Laboratory staff in gloves open the sample lid of a photometer with one hand, and need a hold at its front. Sizes are in mm from the lid's vertical axis and lower edge, y to the rear.

- The lid's side has a radius of 87 and leans in by 1.5°. Its roof rises 12° to the rear and is 35.5 high at the axis. A dome on it has a radius of 78 and is 13 high.
- The lid has three cups, 7.4 across, with floors at (-26, -73, 11), (26, -73, 11) and (0, -51, 26). Each floor is 2.5 thick with a 3.4 hole, reached from inside the lid.
- The lid itself must land on the deck, at height 0.
- The fixed housing comes within 92 of the axis, and on the left to x = -48.
- Opening takes 5 N at most. A caught sleeve pulls with 20 N in any direction.
- Wiped with 70% ethanol; 3,000 a year.

Gloved fingers need depth more than width, so the grip is a hood with a scoop under it. The scoop is about 21 mm high at its mouth and runs 28 mm back from the lid's front edge. The hood's 3 mm shell runs back into the dome, which leaves no rear edge for a sleeve to catch on.

A 2 mm skin follows the lid's front and is 94 mm wide. It ends 0.3 mm above the lid's lower edge, so the lid lands on the deck first.

Three 6.6 mm bosses drop into the lid's cups and take screws from inside, where they stay out of sight. The rear boss hangs from the hood's roof. When a sleeve pulls up at the lip with 20 N, the front pair holds 20 x 32 / 22 = 29 N, about 15 N a screw.

Injection moulded ABS is strong enough for that. Behind the scoop the hood is cored out from the side facing the lid, which avoids a thick lump. The scoop itself needs a slide.

CAD program (build123d, mm):

```python
"""Grip. Here the lid's vertical axis stands at x = 256, y = 146, and its lower edge at z = 134."""

from math import cos, radians, tan
from build123d import *

ADD, CUT, CLIP = Mode.ADD, Mode.SUBTRACT, Mode.INTERSECT
UP = (Align.CENTER, Align.CENTER, Align.MIN)
WALL = 3
DEPTH = 385
CENTRE = CX, CY = 256, 146
DECK_Z = 134
CONSOLE_Y = (7, 299)
SLOPE_ANGLE = 12
SLOPE = Plane(Location((0, CONSOLE_Y[0], 140), (SLOPE_ANGLE, 0, 0)))
PILOT = {2.2: 1.8, 2.9: 2.4, 3.5: 2.9}
LID_R = 87
LID_X = (205, 332)
DOME_R, DOME_H = 78, 13
HEEL_Y, HEEL_Z, HEEL_ANGLE = 320.5, 143, 23
LID_BACK = Plane(Location((0, HEEL_Y, HEEL_Z), (HEEL_ANGLE - 90, 0, 0)))
GRIP_W, GRIP_T, HOOD_R, HOOD_L, HOOD_Z, SCOOP_L = 94, 2, 58, 130, 120, 28
GRIP_SCREWS = [(CX - 26, 73, 145), (CX + 26, 73, 145), (CX, 95, 160)]


def peg(points, d, root, tip, mode=ADD, draft=0.6):
    """Round bosses or cored holes, d across at the root and narrowing to the tip."""
    h = abs(tip - root)
    with Locations([Location((*p, root), (0 if tip > root else 180, 0, 0)) for p in points]):
        if draft:
            Cone(d / 2, d / 2 - h * tan(radians(draft)), h, align=UP, mode=mode)
        else:
            Cylinder(d / 2, h, align=UP, mode=mode)


def pilot(screw, mouth, bottom, points):
    """Cored holes in which a screw forms its thread."""
    peg(points, PILOT[screw], mouth, bottom, CUT)


def pull(sketch, root, tip, mode=ADD, draft=0.6):
    """Extrudes a plan from the height root, narrowing to the height tip."""
    face = sketch.face()
    solid = extrude(face if face.normal_at().Z > 0 else -face, abs(tip - root), taper=draft, mode=Mode.PRIVATE)
    add(Pos(Z=root) * (solid if tip > root else solid.mirror(Plane.XY)), mode=mode)


def outline(points, r=0):
    with BuildSketch() as s:
        Polygon(*points, align=None)
        if r:
            fillet(s.vertices(), r)
    return s.sketch


def rect(x0, x1, y0, y1, r=0):
    return outline([(x0, y0), (x1, y0), (x1, y1), (x0, y1)], r)


def block(x0, x1, y0, y1, z0, z1, mode=ADD):
    pull(rect(x0, x1, y0, y1), z0, z1, mode, 0)


def lid_body(inset):
    with BuildSketch() as s:
        with Locations(CENTRE):
            Circle(LID_R - inset)
        add(rect(LID_X[0] + inset, LID_X[1] - inset, CY, HEEL_Y + 10))
    sphere = (DOME_R**2 + DOME_H**2) / (2 * DOME_H)
    with BuildPart() as dome:
        with Locations(SLOPE.location * Pos(CX, (CY - CONSOLE_Y[0]) / cos(radians(SLOPE_ANGLE)), DOME_H - sphere)):
            Sphere(sphere - inset, rotation=(90, 0, 0))
        split(bisect_by=SLOPE.offset(-inset - 0.5))
    with BuildPart() as p:
        pull(s.sketch, DECK_Z, 210, draft=1.5)
        split(bisect_by=SLOPE.offset(-inset), keep=Keep.BOTTOM)
        split(bisect_by=LID_BACK.offset(-inset), keep=Keep.BOTTOM)
        if inset <= 0:
            fillet(p.faces().filter_by(SLOPE)[0].edges(), 1.5 - inset)
        add(dome.part)
    return p.part


def hood(inset):
    """The grip's hood: half an ellipsoid that runs back into the dome."""
    with BuildPart() as p:
        with BuildSketch():
            Ellipse(HOOD_R - inset, HOOD_L - inset)
            add(rect(0, HOOD_R - inset, -30, 0))
            add(rect(0, HOOD_R, -30, HOOD_L), mode=CLIP)
        revolve(axis=Axis.Y)
    return Location((CX, CY - LID_R - 5, HOOD_Z), (0, 90, 0)) * p.part


def scoop():
    """The room for the fingers under the hood."""
    with BuildPart() as p:
        add(hood(WALL))
        block(CX - GRIP_W / 2 + 2, CX + GRIP_W / 2 - 2, 0, CY - LID_R + SCOOP_L, DECK_Z, 200, CLIP)
        split(bisect_by=SLOPE.offset(GRIP_T + 0.3))
        add(lid_body(-GRIP_T), mode=CUT)
    return p.part


with BuildPart() as hollow:
    add(hood(WALL))
    pull(rect(0, 2 * CX, CY - LID_R + SCOOP_L + 2, DEPTH), DECK_Z, 200, CLIP, 1)
with BuildPart() as p:
    add(lid_body(-GRIP_T))
    block(0, 2 * CX, 0, CY - LID_R + 18, DECK_Z + 0.3, 200, CLIP)
    with BuildPart():
        add(hood(0))
        split(bisect_by=SLOPE.offset(-1))
        peg([CENTRE], 2 * LID_R + 5, DECK_Z, 200, CLIP, 8)
    pull(rect(CX - GRIP_W / 2, CX + GRIP_W / 2, 0, CY), DECK_Z, 200, CLIP, 1)
    add([lid_body(0), hollow.part], mode=CUT)
    for (x, y, z), h in zip(GRIP_SCREWS, (11, 11, 13.5)):
        peg([(x, y)], 6.6, z + h, z)
        pilot(2.9, z, z + h - 2, [(x, y)])
    add(scoop(), mode=CUT)

result = p.part
```
